We need the front cover of a small alternator. It carries rotor and stator, whose running gap is only 0.5 mm a side. Measure from its joint with the body, forward positive.

- Body: 142 mm across, three M5 threads on a 131 mm circle, one on top.
- Stator: 120 mm across, from −15 to 15; its coils reach 28.5, within a 111 mm circle.
- Two bearings, 17 x 40 x 12, at −1 to 11 and 19 to 31, with a spacer between.
- Magnet cup, turning: open to the front at 17; inside it is at least 55 mm across, down to −8.
- Wind hub, turning: rim at 38, hollow behind it to 41. A collar 33 mm across turns on the shaft from 32.5 to 38.
- Nose cone, turning with the hub: its rear rim is 132 mm across, at 35.5.

Loads are 250 N of thrust backward and 26 N m of braking torque on the stator. Rain and spray strike the front; any water must drain. Volume: 2,000 a year.

The 0.5 mm gap decides this part: joint face, stator seat and bearing seat are turned in one chucking. A356, gravity die cast, gives a light shell with a 3.5 mm front wall and a rim 10 to 12 mm thick, which also leads the stator's heat to the wind.

The stator seat is 119.9 mm, a grip of 0.1 mm. Warming the cover by 80 K widens it by 0.2 mm, so the stator drops in. Both bearings enter from the rear of one 40 mm bore, up to a lip of 34 mm bore at 31; a circlip groove closes it. The boss round them is 50 mm across and reaches back to −6 inside the magnet cup, about 3 mm clear. Six ribs 4 mm wide brace it.

A snout 42 mm across reaches 39.5, into the hub's hollow, so rain running down the face passes round the shaft opening. A slot under the snout lets out what the collar flings off, and a 4 mm hole drains the room inside. The screw heads lie in notches at the edge.

CAD program (build123d, mm):

```python
"""Front cover. Its origin lies in the joint face, with Z forward and Y up; sizes that end in _X count from 50 mm behind that face."""

import math
from build123d import *

THIRDS = (0, 120, 240)
LEAD_IN = 0.5
EDGE = 0.3
RIB_DRAFT = 3
RIB_SINK = 0.05
JOINT_X, BODY_D = 50, 142
CAST_FILLET = 3
CORE_ROUND = 2.5
RIM_BORE = 114
DRAIN_D = 4
DRAIN_L = 15
COVER_DRAIN_X = 68.5
COVER_X, COVER_D, COVER_EDGE, COVER_PCD, COVER_SCREW_X = 84, 138, 4.5, 131, 76.5
COVER_WALL = 3.5
COVER_MOUTH = 117
COVER_RIB, COVER_RIB_H, COVER_RIB_R = 4, 13, 43
SNOUT_X, SNOUT_D, SNOUT_ROOT_D, BOSS_ROOT_D, COVER_FILLET = 89.5, 42, 43, 53, 1.5
BEARING_D = 40
BEARING_W = 12
FRONT_BEARING_X, REAR_BEARING_X, BOSS_X, BOSS_D, LIP_D = 69, 49, 44, 50, 34
LIP_X = FRONT_BEARING_X + BEARING_W
COVER_CLIP = (42.5, 35, 1.75, 1.85)  # DIN 472 40
STATOR_X = 35
STACK = 30
STATOR_D = 120
STATOR_GRIP = 0.1
SLOT_OUT = 54.5
FLINGER_X = LIP_X + 1.5
M5_HOLE = 5.5
M5_SEAT = 10
UP = (Align.CENTER, Align.CENTER, Align.MIN)
COVER_DRAIN_PLANE = Plane((0, -RIM_BORE / 2, COVER_DRAIN_X - JOINT_X), x_dir=(1, 0, 0), z_dir=(0, -1, 0))


def outline(corners, plane=Plane.XY):
    """A polygon; a third number rounds that corner."""
    with BuildSketch(plane) as sketch:
        Polygon(*[corner[:2] for corner in corners], align=None)
        for u, v, *radius in corners:
            if radius and radius[0]:
                fillet(sketch.vertices().sort_by_distance((u, v, 0))[0], radius[0])
    return sketch.sketch


def both_sides(flank):
    return flank + [(-across, *rest) for across, *rest in reversed(flank)]


def half_section(corners, zero=0):
    """Radius and height of what is revolved about Z; zero is the height of the piece's origin."""
    return outline([(r, z - zero, *rest) for r, z, *rest in corners], Plane.XZ)


def rib_section(floor, width, height, root):
    """A drafted rib that hangs from a floor, with fillets at its root; it runs along X."""
    foot, tip = floor + RIB_SINK, width / 2 - lean(height, RIB_DRAFT)
    flank = [(width, floor + 1), (width, foot), (width / 2, foot, root), (tip, floor - height, 2 * EDGE)]
    return outline(both_sides(flank), Plane.YZ)


def lean(length, angle):
    return length * math.tan(math.radians(angle))


def cover_shell():
    """Rim, floor, bearing boss and ribs; the snout reaches into the hub and sheds the rain that runs down the face."""
    floor_x, boss = COVER_X - COVER_WALL, BOSS_D / 2
    rib = rib_section(floor_x - JOINT_X, COVER_RIB, COVER_RIB_H + 2, COVER_FILLET)
    slope = [(boss - 1, floor_x + 1), (COVER_RIB_R + 1, floor_x + 1), (boss - 1, floor_x - COVER_RIB_H)]
    with BuildPart() as part:
        for angle in THIRDS:
            extrude(rib.rotate(Axis.Z, 90 + angle), amount=RIM_BORE / 2, both=True)
        revolve(half_section(slope, JOINT_X), Axis.Z, mode=Mode.INTERSECT)
        revolve(half_section([
            (BODY_D / 2, JOINT_X), (COVER_D / 2, COVER_X, COVER_EDGE), (SNOUT_ROOT_D / 2, COVER_X, CORE_ROUND),
            (SNOUT_D / 2, SNOUT_X, COVER_FILLET), (LIP_D / 2, SNOUT_X), (LIP_D / 2, BOSS_X), (boss, BOSS_X),
            (BOSS_ROOT_D / 2, floor_x, CAST_FILLET), (RIM_BORE / 2, floor_x, CAST_FILLET), (COVER_MOUTH / 2, JOINT_X)], JOINT_X), Axis.Z)
    return part.part


seat, bore = (STATOR_D - STATOR_GRIP) / 2, BEARING_D / 2
groove, groove_x = COVER_CLIP[0] / 2, REAR_BEARING_X - COVER_CLIP[3]
with BuildPart() as part:
    add(cover_shell())
    # stator seat
    revolve(half_section([
        (seat + EDGE, JOINT_X), (seat, JOINT_X + EDGE), (seat, STATOR_X + STACK), (SLOT_OUT, STATOR_X + STACK),
        (SLOT_OUT, JOINT_X)], JOINT_X), Axis.Z, mode=Mode.SUBTRACT)
    # bearing seat and circlip groove
    revolve(half_section([
        (0, BOSS_X), (bore + LEAD_IN, BOSS_X), (bore, BOSS_X + LEAD_IN), (bore, groove_x), (groove, groove_x),
        (groove, REAR_BEARING_X), (bore, REAR_BEARING_X), (bore, LIP_X), (0, LIP_X)], JOINT_X), Axis.Z, mode=Mode.SUBTRACT)
    chamfer(part.edges().filter_by(GeomType.CIRCLE).sort_by(SortBy.RADIUS)[-1], LEAD_IN)
    # the screws' heads lie in notches at the front edge
    with Locations((0, 0, COVER_X - JOINT_X)):
        with PolarLocations(COVER_PCD / 2, 3, 90):
            CounterBoreHole(M5_HOLE / 2, M5_SEAT / 2, COVER_X - COVER_SCREW_X)
    # what the collar flings off leaves by a slot under the snout, ahead of the bearing
    with BuildSketch(Plane.XY.offset(FLINGER_X - JOINT_X)):
        with Locations((0, -SNOUT_D / 2)):
            SlotCenterToCenter(SNOUT_ROOT_D - LIP_D, DRAIN_D, rotation=90)
    extrude(amount=SNOUT_X - FLINGER_X, mode=Mode.SUBTRACT)
    # drain of the room before the stator
    with Locations(COVER_DRAIN_PLANE):
        Cylinder(DRAIN_D / 2, DRAIN_L, align=UP, mode=Mode.SUBTRACT)

result = part.part
```
